Each spring balancer of a robot hangs on a spherical plain bearing in the eye of a cast head. On one side a shoulder holds the bearing; the other side is open, for fitting it. Close that side.

- Bearing: outer ring 75 mm across and 28 mm wide, flush with the head's machined face. The inner ring is a 66 mm ball, and stands 3.5 mm proud of that face.
- A 56 mm washer clamps the inner ring to its shaft. Neither may be touched as the balancer swings.
- The machined face is 101 mm across, and is sunk 3 mm into the casting, which stands round it as a wall.
- The head has four M5 threads on an 88 mm circle.
- The balancer's pull is radial; allow 1 kN along the axis.
- 300 a year.

What closes the eye may press on the bearing's outer ring, and on nothing else. So I use a flat ring with a 68 mm bore. It overlaps the outer ring by 3.5 mm all round, yet passes the 66 mm ball. The clamping washer reaches slightly into the bore, and has 6 mm of room at its rim.

Outside, the ring is 100 mm across, just within the machined face. That leaves 3.25 mm of metal beyond the 5.5 mm screw holes.

The thickness is 4 mm. The screws sit only some 8 mm outside the place where the bearing pushes, so 1 kN shared by four of them hardly bends it. S235 plate, laser-cut, gives bore, rim and holes in one cut with no turning. The ring has to lie flat on the bearing, so it is deburred by tumbling before powder coating.

The part in CadQuery (millimetres):

```python
"""Eye ring. Its face at z = 0 lies on the head's machined face."""

import cadquery as cq

METRIC = {3: (0.5, 3.4, 5.5, 2.5), 4: (0.7, 4.5, 7, 3), 5: (0.8, 5.5, 8.5, 4), 6: (1, 6.6, 10, 5), 8: (1.25, 9, 13, 6), 10: (1.5, 11, 16, 8),
          12: (1.75, 13.5, 18, 10), 16: (2, 17.5, 24, 14), 20: (2.5, 22, 30, 17)}

EYE_RING_THICK = 4

ring = (
    cq.Workplane("XY")
    .circle(50)
    .circle(34)
    .polarArray(88 / 2, 45, 360, 4)
    .circle(METRIC[5][1] / 2)
    .extrude(EYE_RING_THICK)
)

result = ring
```
